This shaft takes a robot's roll drive from a coupling at the elbow to a pinion at the forearm's tip. Measure forward from the coupling's front face. The coupling clamps on 16 mm from -22 to 0, with a 5 x 5 x 22 key; the gearbox shaft ends at -46. A 23 mm hole starts at 472. Then come a 15 mm lip seal at 478 to 485 and a 15 x 32 x 9 bearing at 486 to 495. The pinion fills 528 to 562: 12 mm bore, 4 x 4 x 32 key, 25 mm pitch circle, teeth from 544. A loose gear and springs follow to 568.4, then a 12 x 1 retaining ring. A 10 mm bush fills 571 to 578. All these go on from the front. Torque is 11.5 N m working and 27.5 N m peak, at 300 rpm. Wind-up at 11.5 N m must stay under 0.75°. Yearly need: 300.

Since everything ahead of the coupling slides on from the front, the diameters fall that way from the body on: 18, 15, 12 and 10 mm. The step at 528 is the pinion's stop, and a groove at 568.5 is for its retaining ring. The groove is 1.1 mm wide, from 568.5 to 569.6; at 1.0 mm it would leave a 1 mm ring no play, and the ring might not seat.

Wind-up sets the long body. At 18 mm the shaft twists about 0.57° between coupling and teeth under 11.5 N m; a 14 mm body would give 1.2°. It still passes the 23 mm hole.

Strength is settled at the pinion. At peak the teeth push with 2.3 kN between bearing and bush, which bends the shaft with 37 N m. Taken on the 9.5 mm core left under the keyseat, bending and torsion together come to about 530 MPa. That calls for 42CrMo4, quenched and tempered.

The shaft is turned from bar, 604 mm long, with two milled keyseats. It is hardened under the seal's lip, and its seats are ground. The coupling end is 15.97 mm, to slide in before clamping.

CAD program (FreeCAD, mm):

```python
"""Roll shaft, along z, with the forearm's tip toward +z.
z = 0 is where the robot's axes 4 (roll) and 5 (bend) cross, 695 mm ahead of the coupling's front face."""

import FreeCAD as App
import Part
from FreeCAD import Vector

EDGE = 0.5  # lead-in of seats and turned edges
PLAY = 0.03  # off the shaft of a slip fit
TIGHT = 0.01  # on the seat of a bearing or a wrist gear, k5


def steps(start, *rows):
    """Corners of a stepped round, from a start height through rows of (diameter, to height)."""
    heights = [start, *(z for _, z in rows)]
    return [(d, z) for (d, end), begin in zip(rows, heights) for z in (begin, end)]


def half_section(corners):
    """The half section, with a lead-in on each square outer edge."""
    loop, out = [Vector(d / 2, 0, z) for d, z in corners], []
    for before, corner, after in zip(loop[-1:] + loop, loop, loop[1:] + loop[:1]):
        a, b = corner - before, after - corner
        shorter = min(a.Length, b.Length)
        if corner.x and shorter > 1.8 * EDGE and a.cross(b).y < -0.999 * a.Length * b.Length:
            edge = min(EDGE, 0.3 * shorter)
            out += [corner - a * (edge / a.Length), corner + b * (edge / b.Length)]
        else:
            out.append(corner)
    return Part.Face(Part.makePolygon(out + out[:1]))


def keyseat(floor, z, width, length):
    """The seat of a round-ended DIN 6885 key on +x of a shaft: its floor's radius, its middle's height, the key's sizes."""
    r = width / 2
    low, high = z - length / 2 + r, z + length / 2 - r
    a, b = Vector(floor, -r, low), Vector(floor, -r, high)
    c, d = Vector(floor, r, high), Vector(floor, r, low)
    slot = Part.Wire([
        Part.LineSegment(a, b).toShape(),
        Part.Arc(b, Vector(floor, 0, high + r), c).toShape(),
        Part.LineSegment(c, d).toShape(),
        Part.Arc(d, Vector(floor, 0, low - r), a).toShape(),
    ])
    return Part.Face(slot).extrude(Vector(width, 0, 0))


FOREARM_L = 998  # axis 3 to the crossing of axes 4 and 5
ELBOW_FRONT = 215
FOREARM_TIP = 881
COUPLING_FROM = 20
COUPLING_L = 68
PLATE_BACK, WRIST_FACE = ELBOW_FRONT - FOREARM_L, FOREARM_TIP - FOREARM_L
LOOSE_HALF_L, WRIST_PINION_L = 4, 18
LEAF_THICKNESS = 0.8
LEAVES = 3
GEAR_Z = -151
SHAFT_D, SHAFT_END_D, SHAFT_END_L, PINION_BORE, SHAFT_BEARING_Z = 18, 16, 26, 12, -209
SHAFT_FROM = PLATE_BACK + COUPLING_FROM + COUPLING_L - SHAFT_END_L
SHAFT_KEY_L = 32
SHAFT_SEAL_L = 7
BUSH_BORE = 10  # shaft diameter
BUSH_L = 7  # length in all, flange included
BUSH_WALL = 1.0  # wall and flange thickness
SPIGOT_DEEP = 6
SHAFT_END_PLAY = 0.3
SPIGOT_BACK = WRIST_FACE - SPIGOT_DEEP
SHAFT_BEARING_BORE = 15

# An external retaining ring, DIN 471
PINION_CLIP_ROOT, PINION_CLIP_WIDTH = 11.5, 1
CLIP_PLAY = 0.1  # of the ring along its groove, so that it seats
SHAFT_SEAL_Z = SHAFT_BEARING_Z - SHAFT_SEAL_L - 1

PINION_FACE = GEAR_Z + WRIST_PINION_L  # where the two halves of a scissors pinion meet
CLIP_OVER_FACE = LOOSE_HALF_L + LEAVES * LEAF_THICKNESS + 0.1

# Coupling end, body, journal for seal and bearing, pinion seat and the pilot for the bush
tip = SPIGOT_BACK + BUSH_L - BUSH_WALL
seat = PINION_FACE - SHAFT_KEY_L - 2
groove = PINION_FACE + CLIP_OVER_FACE
outside = steps(
    SHAFT_FROM,
    (SHAFT_END_D - PLAY, SHAFT_FROM + SHAFT_END_L),
    (SHAFT_D, SHAFT_SEAL_Z - 2),
    (SHAFT_BEARING_BORE + TIGHT, seat),
    (PINION_BORE + TIGHT, groove),
    (PINION_CLIP_ROOT, groove + PINION_CLIP_WIDTH + CLIP_PLAY),
    (PINION_BORE + TIGHT, SPIGOT_BACK - BUSH_WALL - SHAFT_END_PLAY),
    (BUSH_BORE - PLAY, tip),
)
turning = half_section(outside + [(0, tip), (0, SHAFT_FROM)])
shaft = turning.revolve(Vector(0, 0, 0), Vector(0, 0, 1), 360)

coupling_key = keyseat(5, SHAFT_FROM + SHAFT_END_L / 2, 5, 22)
shaft_key = keyseat(3.5, PINION_FACE - SHAFT_KEY_L / 2 - 1, 4, SHAFT_KEY_L)

result = shaft.cut(coupling_key).cut(shaft_key)
Part.show(result)
```
